On top of a stacker's lifting rod, a frame carries the sheave over which the lifting chain runs. From the sheave's axis: the rod, 40 mm in diameter, ends 78 below, with an M12 stud on its centre line. The sheave is 102 in diameter, and with its spacers it fills 55.8 along a 25 mm pin. The chain is 32 wide, and its outside runs at radius 61 over the top, then straight down before and behind. The pin has a collar that bears from 39 to the right of the middle and a circlip at 39.2 to the left, and it must not turn. The rod pushes with up to 39.6 kN. The piece stays in sight and within a hand's reach. Output is 300 a year.

Milling a closed frame from an S355 block avoids welds in the lifting path, and 300 a year do not pay for a forging die.

The window is 56 wide, for the sheave with 0.2 of play, and 132 high, which leaves 5 above the chain. The cheeks are 11 thick and bring the outside to 78, as the pin's collar and circlip ask. They bear on the pin with 39.6 kN / (2 × 11 × 25) = 72 MPa. The frame is 64 deep. The chain's inner side hangs 46 from the axis, so each strand clears the frame by 14.

The lower bar is 12 thick and tapped M12 through for the rod's stud. An M6 thread from the front of the right cheek leads to the pin, where a set screw stops it turning. Outer corners of radius 18 and outer edges rounded by 4 suit a part that hands can touch; the window's edges are drawn square and get a chamfer of 0.4.

The model, in build123d:

```python
"""Yoke. The frame round the chain sheave; the origin is on the sheave's axis."""

from build123d import *

YOKE = (78, 64, 156)
YOKE_WINDOW = (56, 132)
YOKE_EDGE_R = 4
SHEAVE_PIN = 25


def spots(plane, points):
    """Places on a plane."""
    return [plane.location * Pos(*point) for point in points]


def front(y):
    """The upright plane at y that faces the front, toward -y; its coordinates are x and z."""
    return Plane.XZ.offset(-y)


width, depth, height = YOKE
with BuildPart() as yoke:
    with BuildSketch(Plane.XZ):
        RectangleRounded(width, height, 18)
        RectangleRounded(*YOKE_WINDOW, 10, mode=Mode.SUBTRACT)
    extrude(amount=depth / 2, both=True)
    fillet([edge for face in yoke.faces().filter_by(Axis.Y) for edge in face.outer_wire().edges()], YOKE_EDGE_R)
    with Locations(Plane.YZ):
        Hole(SHEAVE_PIN / 2)
    with Locations((0, 0, -height / 2)):
        Hole(12 / 2, 20)
    with Locations(*spots(front(-depth / 2), [((width + YOKE_WINDOW[0]) / 4, 0)])):  # set screw
        Hole(6 / 2, depth / 2)

result = yoke.part
```
